- A lamp unit drops into a wheeled base, and a sprung bolt in the base hooks this part, so that the base hangs from the unit when both are lifted.
- Datum: the unit's axis and the underside of its 4.76 mm floor, which has a 6.6 mm hole in the middle.
- Bolt nose: 9.5 mm wide, underside 11.7 mm below the datum. Its tip is 8 mm from the axis when latched and 15 mm when parked. The top of the nose slopes at 30° from upright over 3.5 mm.
- The part must push the bolt aside by itself as the unit comes down. Spring force: up to 18 N.
- Play and scatter put the unit up to 2.5 mm off centre.
- Off its base, the unit stands on 25 mm feet on a table.
- Load: 160 N, on one side only. Quantity: 200 a year.

A round mushroom works whichever way the unit faces, and a lathe makes it in one go from free-cutting steel. Nickel plating protects it.

The head is 24 mm across. Latched, the nose lies 4 mm over it; parked, it clears the head by 3 mm, which still exceeds the 2.5 mm of play. The head's upper face is 12.5 mm below the floor, 0.8 mm under the nose, so the bolt has room to snap in.

Below a 1.5 mm land, an 8 mm cone tapers at the nose's own 30°. Its tip has a radius of 7.4 mm, so it meets the nose's slope even off centre.

The neck is 12 mm thick round an M6 thread. The 160 N pull about 10 mm off the axis, which gives some 12 MPa in bending and tension. In all the stud is 22 mm long and stays 3 mm off the table.

The part in CadQuery (millimetres):

```python
"""Catch stud."""

import math
import cadquery as cq

RAMP = 30
STUD_NECK, STUD_HEAD_D, STUD_LAND, STUD_CONE = (12, 12.5), 24, 1.5, 8
RISE = 1 / math.tan(math.radians(RAMP))
STUD_L = STUD_NECK[1] + STUD_LAND + STUD_CONE
PITCH = {3: 0.5, 4: 0.7, 5: 0.8, 6: 1}
TAP_DEPTH = {"castor": 9, "rib": 13, "rim": 9.2, "guide": 9, "swivel": 9.5, "stud": 13, "cover": 10, "port": 12.5, "pillar": 12.5, "rod": 14, "eye": 9.2, "pod": 7.5}


def tap_hole(body, size, depth):
    """A blind thread, drilled two pitches deeper."""
    body = body.faces(">Z").workplane().hole(size, depth)
    return body.faces(">Z").workplane().hole(size - PITCH[size], depth + 2 * PITCH[size])


def turned(*outline):
    """A body of revolution about z from (radius, height) corners."""
    return cq.Workplane("XZ").polyline(outline).close().revolve(360, (0, 0), (0, 1))


(neck_d, neck), head = STUD_NECK, STUD_HEAD_D / 2
stud = turned((0, 0), (neck_d / 2, 0), (neck_d / 2, -neck), (head, -neck), (head, -neck - STUD_LAND), (head - STUD_CONE / RISE, -STUD_L), (0, -STUD_L))
stud = tap_hole(stud, 6, TAP_DEPTH["stud"])

result = stud
```
